- Turns a lead screw's pull into the swing of two gripper fingers. It moves 14.7 mm along the screw, between two pinions.
- Datum: the palm's back, on the screw's axis.
- Pinions: module 2, 20 teeth, 14 mm wide, centred 29 mm ahead and 34 mm either side.
- Screw: 12 mm across. Its collar ends at 6.6 mm and its front thrust bearing begins at 53.5 mm; the rack moves between the two.
- Nut: a bronze block, 18 mm long, 18 mm wide and 16 mm deep, with the four edges along its depth rounded by 2.2 mm. The rack must keep it from turning but not force it sideways.
- Guide: a channel 22.2 mm wide and 24.2 mm deep, widening to 33.2 mm beside the teeth.
- The screw and nut are already in place when the rack goes in.
- Force: 6 kN from the nut, 3 kN to each pinion.
- Greased. 30 a year.

Between collar and bearing there are 46.9 mm; less 14.7 mm of travel, that leaves 32.2 mm. Five tooth pitches make 31.4 mm, so that is the rack's length.

The screw is there first, so the rack has to go on sideways. A 12.6 mm slot, open on one face, passes over the screw, and a window of 18.1 × 18.2 mm drops over the nut. Its play lets the nut find its own line while the flat sides stop it turning.

The body is 22 × 24 mm and slides in the guide with 0.1 mm a side. Wings 14 mm wide carry teeth on both flanks, so the two pinions' side forces cancel.

I mill it from 42CrMo4 and then cut the teeth. A tooth under 3 kN is bent to about 220 MPa where its back is solid. Beside the window only 2.4 mm stand behind teeth 4.5 mm deep, which raises that about 2.3 times, to some 500 MPa. The bar therefore has to be bought quenched and tempered; in this size it then yields at 650 MPa or more. Beside and under the nut some 175 mm² remain, so 6 kN pulls there with 34 MPa on average.

The nut needs nearly square corners to bear on enough of the window's end. Rounded by 2.2 mm, it leaves 13.6 mm of flat against the 12.6 mm slot: 0.5 mm on each side and a strip of 1.7 mm below, 37 mm² in all. There 6 kN would press with 160 MPa, and a cast tin bronze yields at about 150. So the window's corners have a radius of 0.5 mm, by spark erosion, as no cutter that thin reaches 20 mm down, and I ask the nut's designer for 0.6 mm in place of 2.2. That gives 89 mm² and 68 MPa. A nut rounded by 2.2 mm would fit the window too, so its corners are checked before the rack goes on.

The part in FreeCAD (millimetres):

```python
"""Rack. Toothed on both sides, as it stands with the fingers shut. It is slid sideways onto the screw, and the nut floats in its window."""

import math

import FreeCAD as App
import Part
from FreeCAD import Vector

BACKLASH = 0.09
GRIP_MODULE, GRIP_TEETH, GRIP_FACE, RACK_HALF, RACK_BODY = 2, 20, 14, 14, (22, 24)
GRIP_R = GRIP_MODULE * GRIP_TEETH / 2
RACK_PITCH = math.pi * GRIP_MODULE
RACK_GAPS = range(-3, 2)
SCREW_D = 12
SCREW_NUT = (18, 18, 16)
CRANK_AT = (29, RACK_HALF + GRIP_R)  # from the palm's back
RACK_X = [CRANK_AT[0] + RACK_PITCH * k for k in (RACK_GAPS[0] - 0.5, RACK_GAPS[-1] + 0.5)]  # its ends, with the fingers shut
NUT_AT = sum(RACK_X) / 2


def span(x0, x1, y0, y1, z0, z1):
    return Part.makeBox(x1 - x0, y1 - y0, z1 - z0, Vector(x0, y0, z0))


tip, root, flank_slope = RACK_HALF + GRIP_MODULE, RACK_HALF - 1.25 * GRIP_MODULE, math.tan(math.radians(20))
gap = lambda y: RACK_PITCH / 4 + BACKLASH / 2 + (y - RACK_HALF) * flank_slope
wide, deep = (size / 2 for size in RACK_BODY)

body = span(*RACK_X, -wide, wide, -deep, deep)
teeth = span(*RACK_X, -tip, tip, -GRIP_FACE / 2, GRIP_FACE / 2)
rack = body.fuse(teeth).removeSplitter()

gaps = []
for k in RACK_GAPS:
    for s in (1, -1):
        points = [Vector(CRANK_AT[0] + RACK_PITCH * k + t * gap(y), s * y, -deep) for y, t in ((root, -1), (root, 1), (tip, 1), (tip, -1))]
        profile = Part.Face(Part.makePolygon(points + points[:1]))
        gaps.append(profile.extrude(Vector(0, 0, 2 * deep)))
rack = rack.cut(gaps)

screw = span(0, 60, -SCREW_D / 2 - 0.3, SCREW_D / 2 + 0.3, -SCREW_D / 2 - 0.3, deep)
rack = rack.cut(screw)

nut_x, nut_y = (SCREW_NUT[0] + 0.1) / 2, (SCREW_NUT[1] + 0.2) / 2
window = span(NUT_AT - nut_x, NUT_AT + nut_x, -nut_y, nut_y, -SCREW_NUT[2] / 2 - 0.1, deep)
upright = [e for e in window.Edges if e.BoundBox.ZLength > 1]
window = window.makeFillet(0.5, upright)  # corners spark-eroded, for a nut rounded by 0.6
rack = rack.cut(window)

result = rack.removeSplitter()
Part.show(result)
```
